Four upright 10 mm guide rods of a camera lift stand at (±72, ±85), measured in millimetres sideways and aft from the turret's axis, and their tops must be tied together. The turret rises on them until its 19 mm guide bushes meet this tie from below with up to 200 N; by then its 126 mm flange stands 5 mm above the rods' tops and may sway 2 mm. M5 screws enter the rods, the two front ones through 3 mm stays, and an M5 proximity switch hangs at (27, −128). At launch the raised turret pushes aft with about 330 N. We build 40 lifts a year, each with one such piece.

The load lies in the plane: the stays hold the front rods, and the frame passes up to half of the 330 N on from the rear pair. A flat sheet is strong in that direction, so 3 mm aluminium 6061-T6 is laser-cut and needs no bends.

The turret rises through it, which fixes the window. At 136 mm wide it leaves 5 mm on each side of the 126 mm flange, more than twice the sway. Its 26 mm corners keep metal round the rods' screws, at least 6 mm between hole and window.

The plate reaches 16 mm past the rods' centres, which gives the bushes a broad face to stop against. In front it narrows to a nose that carries the switch in a 5.2 mm hole. Rod holes are 5.5 mm. The piece is left bare.

The model, in CadQuery:

```python
"""Top frame."""

import cadquery as cq

LEFT, RIGHT = 1, -1
SIDES = (LEFT, RIGHT)
GUIDE_AT = (72, 85)
SCREW_Y = -128
SENSOR_X = 27
TOP_FRAME_T = 3
CLEAR = {3: 3.4, 4: 4.5, 5: 5.5, 6: 6.6, 8: 9}
GUIDES = [(s * GUIDE_AT[0], t * GUIDE_AT[1]) for s in SIDES for t in SIDES]


def lift_outline(front):
    x, y = (v + 16 for v in GUIDE_AT)
    return [(x, y), (-x, y), (-x, -y), (-40, front), (40, front), (x, -y)]


window = (
    cq.Workplane("XY")
    .center(0, -4)
    .rect(2 * (GUIDE_AT[0] - 4), 2 * GUIDE_AT[1] + 8)
    .extrude(TOP_FRAME_T, both=True)
    .edges("|Z")
    .fillet(26)
)

result = (
    cq.Workplane("XY")
    .polyline(lift_outline(SCREW_Y - 16))
    .close()
    .extrude(TOP_FRAME_T / 2, both=True)
    .edges("|Z")
    .fillet(14)
    .cut(window)
    .faces(">Z")
    .workplane(origin=(0, 0, 0))
    .pushPoints(GUIDES)
    .hole(CLEAR[5])
    .faces(">Z")
    .workplane(origin=(0, 0, 0))
    .pushPoints([(SENSOR_X, SCREW_Y)])
    .hole(5.2)
)
```
